This part closes the wheel gearbox of a small floor robot and is the output shaft's outer bearing. Distances run along the shaft from the motor's face; y is up.

The ABS case ends at 19.6 mm: x ±22.3, y -12.8 to 24, corners 3.8, wall 1.5. Screw bosses stand at x ±18.5, y -9 and 20. Three 2 mm gear pins at (10.4, 6), (0, 12) and (-10.4, 6) end at 13.2, 17 and 20.2; their gears end at 10.6, 14.4 and 18.2. The third pin bears most.

The acetal shaft tapers from 7.3 mm at 18.4, where its collar ends, to 7.0 at 32.4, where the wheel's hub begins. The hollow wheel starts at 26 and is free inside radius 20; the tyre's middle is at 33.

Worst load: the whole 14 N of the robot on one tyre, at 82 rpm, greased, with hair about. Quantity: 200,000 a year.

The load acts at 33 mm, so the bearing runs on into the wheel and ends at 32.2. The tyre's middle then overhangs it by only 0.8 mm. The tube is 10.4 mm outside. Where it leaves the plate it sees 14 N x 11.8 mm = 165 N mm, about 2 MPa.

The plate is only 1.6 mm thick and would let the tube tilt. Six ribs spread the load toward the screwed rim.

PA6 runs well on acetal with grease, and the moulding forms plate and bearing together. The bore follows the shaft's taper with 0.2 mm of play, so one core pin makes it.

PA6 and ABS shrink unlike. The third pin therefore has a round 2.05 mm hole, and the other two have slots 2.4 long that point at it. Bosses reach down to 0.2 mm from each gear. Four tapered lips inside the case's wall turn the cover square before the pins enter.

The part in FreeCAD (millimetres):

```python
"""Gear cover. Of a wheel drive: ribs lead the robot's weight from the long bearing to the case's rim."""

import math
import FreeCAD as App
import Part
from FreeCAD import Vector

DRAFT = 0.6
THIN = 1.6  # inner walls and small mouldings
RIB = 1.4
PLAY = 0.2  # running fits, on the diameter
LEAD_IN = 0.4
BODY_R = 150
SMALL_HOLE = 2.5
PIN_D = 2
MODULE = 0.5
PINION_TEETH = 12
GEAR_TEETH = 36
CENTRES = MODULE * (PINION_TEETH + GEAR_TEETH) / 2
PIN_ANGLES = (30, 90, 150)
WHEEL_CLUSTERS = 3
CLUSTER_L = 6.8
LEVEL = 3.8
GEAR_LEVELS = [(k + 1) * LEVEL for k in range(4)]
END_PLAY = 0.2  # at each end
GEAR_PIN_L, GEAR_PIN_STARTS, PIN_BOSS_D = 12, (1.2, 5, 8.2), 4.3
PIN_HOLE, PIN_SLOT = PIN_D + 0.05, PIN_D + 0.4  # in the cover
CASE_X, CASE_Y0, CASE_Y1, CASE_R, CASE_H = 22.3, -12.8, 24, 3.8, 19.6
CASE_SCREWS = [(x, y) for y in (-9, 20) for x in (-18.5, 18.5)]
BOX_H = CASE_H + THIN
SHAFT_D = 7
BEARING_D = 10.4
WHEEL_NOSE = 11
WHEEL_SHOULDER = BOX_H + WHEEL_NOSE + END_PLAY
NOSE_RIBS, NOSE_RIB_H = ((0, 20.5), (60, 24), (120, 24), (180, 20.5), (240, 13), (300, 13)), 7  # angle and reach
BIN_WALL = 1.5


def polar(r, angle, about=(0, 0)):
    return about[0] + r * math.cos(math.radians(angle)), about[1] + r * math.sin(math.radians(angle))


def lean(height, draft=DRAFT):
    """How far a drafted wall leans in over a height."""
    return abs(height) * math.tan(math.radians(draft))


def oblong(x0, x1, y0, y1, z, grow=0):
    x0, x1, y0, y1 = x0 - grow, x1 + grow, y0 - grow, y1 + grow
    return Part.makePolygon([Vector(x0, y0, z), Vector(x1, y0, z), Vector(x1, y1, z), Vector(x0, y1, z), Vector(x0, y0, z)])


def prism(x0, x1, y0, y1, z0, z1, draft=DRAFT):
    """An oblong block from z0 to z1; the draft narrows it on the way."""
    return Part.makeLoft([oblong(x0, x1, y0, y1, z0), oblong(x0, x1, y0, y1, z1, -lean(z1 - z0, draft))], True, True)


def outline(*points, y=0):
    """A face from points (x, z)."""
    corners = [Vector(x, y, z) for x, z in points]
    return Part.Face(Part.makePolygon(corners + corners[:1]))


def turned(*profile):
    """A body of revolution about z, from points (r, z)."""
    return outline(*profile).revolve(Vector(0, 0, 0), Vector(0, 0, 1), 360)


GEAR_PINS = [polar(CENTRES, angle) for angle in PIN_ANGLES]


def shaft_r(z, shoulder):
    return SHAFT_D / 2 + lean(shoulder - z)


def pin_seat(pin, last, z0, z1):
    """The pin of the last cluster, which bears most, has a round hole. The others have slots that point at it, and take up unlike shrinkage."""
    r = PIN_HOLE / 2
    if pin == last:
        return Part.makeCylinder(r, z1 - z0, Vector(pin[0], pin[1], z0))
    h = (PIN_SLOT - PIN_HOLE) / 2
    wire = Part.Wire([
        Part.LineSegment(Vector(-h, -r, 0), Vector(h, -r, 0)).toShape(),
        Part.Arc(Vector(h, -r, 0), Vector(h + r, 0, 0), Vector(h, r, 0)).toShape(),
        Part.LineSegment(Vector(h, r, 0), Vector(-h, r, 0)).toShape(),
        Part.Arc(Vector(-h, r, 0), Vector(-h - r, 0, 0), Vector(-h, -r, 0)).toShape(),
    ])
    slot = Part.Face(wire).extrude(Vector(0, 0, z1 - z0))
    slot.rotate(Vector(0, 0, 0), Vector(0, 0, 1), math.degrees(math.atan2(last[1] - pin[1], last[0] - pin[0])))
    slot.translate(Vector(pin[0], pin[1], z0))
    return slot


shoulder = WHEEL_SHOULDER
clusters = WHEEL_CLUSTERS
ribs = NOSE_RIBS

tip, inner, lip = shoulder - END_PLAY, CASE_H - 1, BIN_WALL + 0.1
bore = lambda z: shaft_r(z, shoulder) + PLAY / 2

cover = Part.makeBox(2 * CASE_X, CASE_Y1 - CASE_Y0, THIN, Vector(-CASE_X, CASE_Y0, CASE_H))
cover = cover.makeFillet(CASE_R, [e for e in cover.Edges if e.BoundBox.ZLength > THIN / 2])

pads = []
for x in (-CASE_X + lip, CASE_X - lip - RIB):
    pads.append(prism(x, x + RIB, -4, 15, CASE_H, CASE_H - 3, 5))
for y in (CASE_Y0 + lip, CASE_Y1 - lip - RIB):
    pads.append(prism(-12, 12, y, y + RIB, CASE_H, CASE_H - 3, 5))
pads.append(turned((0, inner), (BEARING_D / 2, inner), (BEARING_D / 2, BOX_H + THIN), (BEARING_D / 2 - 0.1, tip - 0.4), (BEARING_D / 2 - 0.5, tip), (0, tip)))
for angle, reach in ribs:
    section = outline((SHAFT_D / 2 + 1, BOX_H), (reach, BOX_H), (reach - 0.1, BOX_H + 1), (SHAFT_D / 2 + 1, BOX_H + NOSE_RIB_H), y=-RIB)
    rib = section.extrude(Vector(0, 2 * RIB, 0)).common(prism(0, BODY_R, -RIB / 2, RIB / 2, BOX_H, tip))
    rib.rotate(Vector(0, 0, 0), Vector(0, 0, 1), angle)
    pads.append(rib)

pockets = [turned((0, inner), (bore(inner) + 0.3, inner), (bore(inner + LEAD_IN), inner + LEAD_IN), (bore(tip), tip), (0, tip))]
for pin, level, start in zip(GEAR_PINS, GEAR_LEVELS, GEAR_PIN_STARTS):
    end = level + CLUSTER_L + END_PLAY
    pads.append(Part.makeCone(PIN_BOSS_D / 2, PIN_BOSS_D / 2 - lean(CASE_H - end), CASE_H - end, Vector(pin[0], pin[1], CASE_H), Vector(0, 0, -1)))
    pockets.append(pin_seat(pin, GEAR_PINS[clusters - 1], level, start + GEAR_PIN_L + END_PLAY))
    pockets.append(Part.makeCone(PIN_D / 2 + LEAD_IN, PIN_D / 2 - 0.1, LEAD_IN + 0.1, Vector(pin[0], pin[1], end)))
for x, y in CASE_SCREWS:
    pockets.append(Part.makeCylinder(SMALL_HOLE / 2, BOX_H - CASE_H, Vector(x, y, CASE_H)))

cover = cover.multiFuse(pads).removeSplitter()
for pocket in pockets:
    cover = cover.cut(pocket)

result = cover.removeSplitter()
Part.show(result)
```
